An outdoor control cabinet of about 35 kg is bolted to two horizontal steel bars on a transformer's wall. Each bar has a flat face 360 × 40 mm, with two M8 threads 150 mm either side of its middle. The cabinet's back is 2 mm sheet with 9 mm holes at the same places.

Rain must not follow the bolts into the cabinet. Something is needed between each bar and the back that seals round both bolts and leaves a gap of 3 mm when tightened. Drips of transformer oil are likely. With two to a cabinet, 200 are used a year.

One strip per bar seals both bolts and also supports the thin back along the whole bar; separate rings would let the sheet dish between them. The strip therefore copies the bar's face, 360 × 40 mm, with 9 mm holes 300 mm apart. That leaves 15.5 mm of rubber above and below each hole.

Sheet 4 mm thick, squeezed to 3 mm, is compressed by 25%, enough to take up paint and slight waviness in the back. NBR is chosen because it stands transformer oil.

The shape is flat and is simply cut from sheet. Its corners have a 3 mm radius.

The model, in OpenSCAD:

```openscad
// Cabinet pad.

$fn = 96;

clear_8 = 9;  // clearance hole for M8
gasket_t = 4;
cabinet_w = 400;
cabinet_bar = [cabinet_w - 40, 40];
cabinet_bar_holes = [[-150, 0], [150, 0]];
corner_r = 3;
eps = 0.01;

module rounded_rectangle(size, r) {
    offset(r = r)
        square([size[0] - 2 * r, size[1] - 2 * r], center = true);
}

module slab(size, t, hole_d, holes, r) {
    difference() {
        linear_extrude(height = t)
            rounded_rectangle(size, r);
        for (p = holes)
            translate([p[0], p[1], -eps])
                cylinder(d = hole_d, h = t + 2 * eps);
    }
}

module cabinet_pad() {
    slab(cabinet_bar, gasket_t, clear_8, cabinet_bar_holes, corner_r);  // it seals the bolt holes in the cabinet's back
}

cabinet_pad();
```
